When a towing pin that was held down springs up into a cart's socket, up to 8 J must be caught between the steel yoke on the pin and the flat roof of its housing. The yoke's tongue is 40 mm wide and runs from 22 mm on one side of the pin's axis to 30.5 mm on the other, the pin is 30 mm across, and the roof has a 31 mm hole round it. Beside the housing, a steel roller on a crank presses the yoke down by its head; when the crank is raised to let the pin up, the roller's underside stands 5 mm below the level of the roof. With the pin up, the yoke should rest 4 to 6 mm below the roof under a steady 138 N; oil from the pin's bushes may reach the place, and 120 are needed each year.

A soft layer on the yoke is enough, cut from 5 mm NBR sheet, which stands oil. Laser cutting needs no die for 120 pieces.

The pad is 40 x 52 mm and covers the tongue, with a 31 mm hole that leaves the pin 0.5 mm all round. About 1,325 mm² of rubber remain. If it gives 2 mm, 8 J means a mean force of 4 kN, or 3 MPa. That is firm but bearable for a stop that acts only now and then, and its life has to be tested. The steady spring force is only 0.1 MPa, so the pin's height should hardly creep.

The pad can give those 2 mm only if the raised roller leaves the yoke room. With the roller 5 mm below the roof, the yoke meets it just as the rubber meets the roof, and roller and crank take the blow. A thicker pad is no cure: even at 6 mm, the lowest the yoke may rest, it could give only 1 mm. The crank's designer is therefore asked to let the raised roller stand 3 mm higher, 2 mm below the roof. A crank throw of 26.5 mm instead of 25 mm, on a shaft set 1.5 mm higher, does this and still brings the pin down as far. From its rest 5 mm below the roof the yoke can then rise 3 mm, 1 mm more than the pad's 2 mm. The pad depends on this change, and should not go into use with the 25 mm crank.

The narrowest lands, beside the hole, are 4.5 mm wide. The flat underside gives a full face for glue.

CAD program (CadQuery, mm):

```python
"""Yoke buffer. Lies on the yoke's tongue at z = 0, and catches a pin that was held down and springs up into the cart's socket."""

import cadquery as cq

PIN_D = 30
YOKE_TONGUE = 40
YOKE_END = -22
YOKE_BUFFER = (YOKE_TONGUE, 52, 5)

BUSH_SHOULDER = PIN_D + 1
size = YOKE_BUFFER
centre = (0, YOKE_END + YOKE_BUFFER[1] / 2)
radius = 3

result = (
    cq.Workplane("XY")
    .center(*centre)
    .rect(size[0], size[1])
    .extrude(size[2])
    .edges("|Z")
    .fillet(radius)
    .cut(cq.Workplane("XY").circle(BUSH_SHOULDER / 2).extrude(size[2]))
)
```
